A fingernail opens the dust shutter at a telescope's eye end by pushing a small knob, which also stops the shutter. Measure from the shutter's outer side, toward the eye.

- The shutter is brass sheet, 0.8 mm thick. Its hole is 1.5 mm, countersunk at 90° to 2.3 mm on the inner side.
- Only 0.1 mm is free behind the shutter, so nothing may stand out there.
- Closed, the knob stands in a 9 mm hole whose rim is at 1.2 mm. It must rise above that rim to be felt.
- Open, it rests in a notch 2.5 mm wide in a sloping dish. The dish's surface there is at 1.8 mm, and the knob must not stand above it toward the eye.
- Push: up to 10 N. It must never come loose.
- Salt air; 200 a year.

The two heights settle the knob. It must rise above 1.2 mm to be felt and stay within 1.8 mm when open. I make it 1.8 mm high, so it stands 0.6 mm above the hole's rim when closed and lies level with the dish when open. Its diameter is 2 mm, which leaves 0.5 mm of play in the notch, and its top edge is rounded by 0.4 mm for the fingernail and the eye.

There is no room for a nut or a head behind the shutter, so the peg is riveted. It is turned from C260 rod, which is ductile enough to spread without cracking. A 1.4 mm shank passes through the hole, and the step up to 2 mm seats on the sheet and sets the height. The tail starts 0.35 mm too long, just enough metal to fill the countersink flush.

A 10 N push shears the shank with 10 / 1.54 = 6.5 MPa. It also bends the shank, which counts for more. At the knob's top, 1.8 mm above the sheet, the moment is 10 × 1.8 = 18 N·mm. The shank's section modulus is π × 1.4³ / 32 = 0.269 mm³, so the stress is 18 / 0.269 = 67 MPa. Even annealed C260 yields only at about 100 MPa, so the shank holds.

The model, in CadQuery:

```python
"""Eye peg, drawn as riveted. z = 0 on the shutter's outer side; the eye is toward -z."""

import cadquery as cq

SHUTTER_T = 0.8
PEG_D = 2
PEG_R = 0.4
SHANK_D, RIVET_D = 1.4, 2.3
EYE_PEG_H = 1.8

sink = (RIVET_D - SHANK_D) / 2

result = (
    cq.Workplane("XZ")
    .moveTo(0, -EYE_PEG_H)
    .lineTo(PEG_D / 2 - PEG_R, -EYE_PEG_H)
    .tangentArcPoint((PEG_R, PEG_R), relative=True)
    .lineTo(PEG_D / 2, 0)
    .lineTo(SHANK_D / 2, 0)
    .lineTo(SHANK_D / 2, SHUTTER_T - sink)
    .lineTo(RIVET_D / 2, SHUTTER_T)
    .lineTo(0, SHUTTER_T)
    .close()
    .revolve(360, (0, 0, 0), (0, 1, 0))
)
```
